A 3.4 kg household robot drives on two wheels and has to climb square 12 mm door sills on smooth floors. This is the running surface of a wheel. Sizes are from the wheel's axis and its middle plane, in mm.

- The axle runs 32.5 above the floor.
- Hub rim: 55 diameter at the edges, 55.2 in the middle, 18 wide.
- Six lugs, 2.8 in diameter at the middle plane and 2.6 at the edge, lie along the rim, centred at radius 27.3 and spaced 60°. They run from the middle plane to one edge and to the other in turn.
- The wheel well is 20 wide.
- Load: 17 N on the wheel, 0.2 N m of torque, 0.5 N m at peak.
- It must neither slip round the rim nor walk off it, and must go on without adhesive.
- It must not be stiff on hard floors, where it should grip when damp.
- Needed: 100,000 a year.

Grip decides whether the robot gets over a sill, so the tyre is natural rubber, pressed in a mould that parts at the middle plane.

The outside is 65 mm and the width 18 mm, which leaves 1 mm on each side in the well. The bore is 54.4 mm, 0.6 mm under the rim, so the tyre grips by its own stretch. Six half-length recesses of 2.6 mm close tightly on the lugs near the middle, where they are 0.2 mm under size, and just fit them at the edges. They carry the torque, and because they end at the middle from alternate sides, the tyre can't move either way.

Each half has 24 grooves, 3.4 mm wide and 2.4 mm deep, large enough to hook on the edge of a sill. The two rows are staggered by half a pitch, so one row offers a block where the other has a groove. Each row opens toward its own side of the mould and draws out straight. Under the grooves 2.9 mm of rubber remain, or 1.5 mm over a lug. The shoulders are bevelled.

The part in build123d (millimetres):

```python
"""Tyre. The wheel's axis is z, and its middle plane lies at z = -12."""

import math
from build123d import *

DRAFT = 0.6  # the helpers' default; the tyre is drawn without draft
TRACK, WHEEL_D, WHEEL_W, RIM_D, TREADS, TYRE_KEYS = 240, 65, 18, 55, 24, 6
TREAD_GROOVE = (3.4, 2.4)  # wide and deep enough to hook on the edge of a sill
CASE_Y = 132


def tan(angle):
    return math.tan(math.radians(angle))


def polar(r, bearing, about=(0, 0)):
    return about[0] + r * math.cos(math.radians(bearing)), about[1] + r * math.sin(math.radians(bearing))


def outline(points, r=0, corners=None):
    """A sketch through the points, with all corners or those numbered rounded to r."""
    anticlockwise = sum(a[0] * b[1] - a[1] * b[0] for a, b in zip(points, points[1:] + points[:1])) > 0
    sketch = Face(Wire.make_polygon(points if anticlockwise else points[::-1]))
    if r:
        chosen = points if corners is None else [points[k] for k in corners]
        sketch = sketch.fillet_2d(r, [v for v in sketch.vertices() if any(math.dist((v.X, v.Y), p) < 1e-6 for p in chosen)])
    return sketch


def rect(x0, x1, y0, y1, r=0, grow=0):
    (x0, x1), (y0, y1) = sorted((x0, x1)), sorted((y0, y1))
    return outline([(x0 - grow, y0 - grow), (x1 + grow, y0 - grow), (x1 + grow, y1 + grow), (x0 - grow, y1 + grow)], r)


def prism(sketch, z0, z1, draft=DRAFT):
    """The sketch extruded from z0 to z1, narrowing on its way."""
    way = Vector(0, 0, abs(z1 - z0))
    solid = Solid.extrude_taper(sketch, way, draft) if draft else Solid.extrude(sketch, way)
    return (solid if z1 > z0 else solid.mirror(Plane.XY)).moved(Pos(0, 0, z0))


def cone(at, d, z0, z1, draft=DRAFT):
    base, h = Plane((*at, z0), x_dir=(1, 0, 0), z_dir=(0, 0, z1 - z0)), abs(z1 - z0)
    return Solid.make_cone(d / 2, d / 2 - h * tan(draft), h, base) if draft else Solid.make_cylinder(d / 2, h, base)


def turned(profile, r=0, corners=None):
    """A profile in (radius, z) revolved about z."""
    return Solid.revolve(outline(profile, r, corners).moved(Plane.XZ.location), 360, Axis.Z)


def holes(places, d, z0, z1, draft=0):
    cut(*(cone(at, d, z0, z1, draft) for at in places))


def cut(*tools):
    add(list(tools), mode=Mode.SUBTRACT)


WHEEL_Z = (TRACK / 2 - WHEEL_W / 2 - CASE_Y, TRACK / 2 + WHEEL_W / 2 - CASE_Y)
WHEEL_MID = sum(WHEEL_Z) / 2
TYRE_KEY_AT = [polar(RIM_D / 2 - 0.2, 360 * k / TYRE_KEYS) for k in range(TYRE_KEYS)]

(low, high), r = WHEEL_Z, WHEEL_D / 2
with BuildPart() as part:
    add(turned([(RIM_D / 2 - 0.3, low), (r - 1, low), (r, low + 1.5), (r, high - 1.5), (r - 1, high), (RIM_D / 2 - 0.3, high)]))
    for k, end in enumerate(WHEEL_Z):
        holes(TYRE_KEY_AT[k::2], 2.6, WHEEL_MID, end)
    groove = rect(r - TREAD_GROOVE[1], r + 1, -TREAD_GROOVE[0] / 2, TREAD_GROOVE[0] / 2)
    cut(*(prism(groove, WHEEL_MID, end, 0).rotate(Axis.Z, 360 * (k + phase) / TREADS) for end, phase in ((low, 0.25), (high, 0.75)) for k in range(TREADS)))

result = part.part
```
